Design the guide that stands at each end of a battery box in an unmanned aircraft; one shape serves both ends.

- The box slides in sideways over a floor and must not shift fore and aft once it is in.
- Two keepers above the box hold it down, with 0.2 mm of play.
- Datum: the floor's top, the aircraft's centreline, and the box's end face. The box reaches 47.5 mm to either side of the centreline and enters from the negative side.
- Play between guide and box: 0.2 mm.
- A plug holder begins 3.5 mm behind the rear face. It reaches −11 mm there (−5.5 mm from 29 mm above the floor), and +2.5 mm from 10 mm behind the face. The pod's wall is at +51.9 mm. Keep between −10 and +50 mm.
- The floor is 3 mm plywood and may be pierced. A keel touches its underside at +34 to +37 mm, so nothing may stand out below.
- Load: 2.6 kg at 4 g, 102 N against one guide.
- Dry bay, some condensation.
- 120 a year.

A low fence is enough, because the keepers stop the box from tipping and it only has to be stopped at its foot. I make it a flat piece of 3 mm plywood, 52 mm long and 10 mm high, laser cut like the floor it stands on and varnished except where it is bonded.

A tab 40 mm wide and 3 mm deep goes through the floor and ends flush with its underside, so the keel can pass below. The tab sets the guide's place without a jig, and glue holds it.

If all 102 N pressed on the top edge, the tab's root would see 1,020 N·mm on 60 mm³, or 17 MPa. Birch plywood bears that if its face grain runs upright, across the guide's length, so the guides must be laid that way on the sheet. With the grain lengthwise only the 1 mm core would carry, at about 153 MPa, and the guide would break.

The guide runs from −6 to +46 mm, clear of plug holder and wall. Its top corner on the entry side has a 6 mm radius, but that gives no lead-in toward the box. If the end were square there, a box that comes in more than 0.2 mm out of line would butt against it. So both upright edges of that end are sanded back by 1 mm over the last 5 mm, before the guide is varnished and bonded. That leads in a box up to 1.2 mm out of line, and one shape still serves both ends.

The part in build123d (millimetres):

```python
"""Battery guide. x runs forward from the guide's own rear face, y from the aircraft's centreline, z up from the floor's top.
The box stands 0.2 behind x = 0 at the front guide, and 0.2 ahead of x = 3 at the rear one."""

from build123d import *

PLY = 3
GUIDE_Y = (-6, 46)
GUIDE_H = 10
GUIDE_TAB = 40
LEAD_IN = (1, 5)  # sanded off both faces at the entry end: depth, length


def block(xs, ys, zs, mode=Mode.ADD):
    """A box between two values on each axis."""
    with Locations((sum(xs) / 2, sum(ys) / 2, sum(zs) / 2)):
        Box(*(abs(b - a) for a, b in (xs, ys, zs)), mode=mode)


def outline(corners, plane=Plane.XY):
    """A sketch through corners (u, v) or (u, v, radius)."""
    with BuildSketch(plane) as sketch:
        Polygon(*[c[:2] for c in corners], align=None)
        if sketch.faces()[0].normal_at().Z < 0:
            Polygon(*[c[:2] for c in corners[::-1]], align=None, mode=Mode.REPLACE)
        for u, v, *radius in corners:
            if radius and radius[0]:
                fillet(sketch.vertices().sort_by_distance((u, v, 0))[0], radius[0])
    return sketch.sketch


def prism_x(corners, xs, mode=Mode.ADD):
    """corners are (y, z)."""
    extrude(outline(corners, Plane.YZ.offset(xs[0])), xs[1] - xs[0], mode=mode)


with BuildPart() as guide:
    prism_x([(GUIDE_Y[0], 0), (GUIDE_Y[1], 0), (GUIDE_Y[1], GUIDE_H, 2), (GUIDE_Y[0], GUIDE_H, 6)], (0, PLY))
    block((0, PLY), ((sum(GUIDE_Y) - GUIDE_TAB) / 2, (sum(GUIDE_Y) + GUIDE_TAB) / 2), (-PLY, 0))
    depth, length = LEAD_IN
    for face, way in ((0, 1), (PLY, -1)):  # each cut runs on past the end at the same slope
        wedge = [(face, GUIDE_Y[0] + length), (face, GUIDE_Y[0] - length), (face + way * 2 * depth, GUIDE_Y[0] - length)]
        extrude(outline(wedge), GUIDE_H, mode=Mode.SUBTRACT)

result = guide.part
```
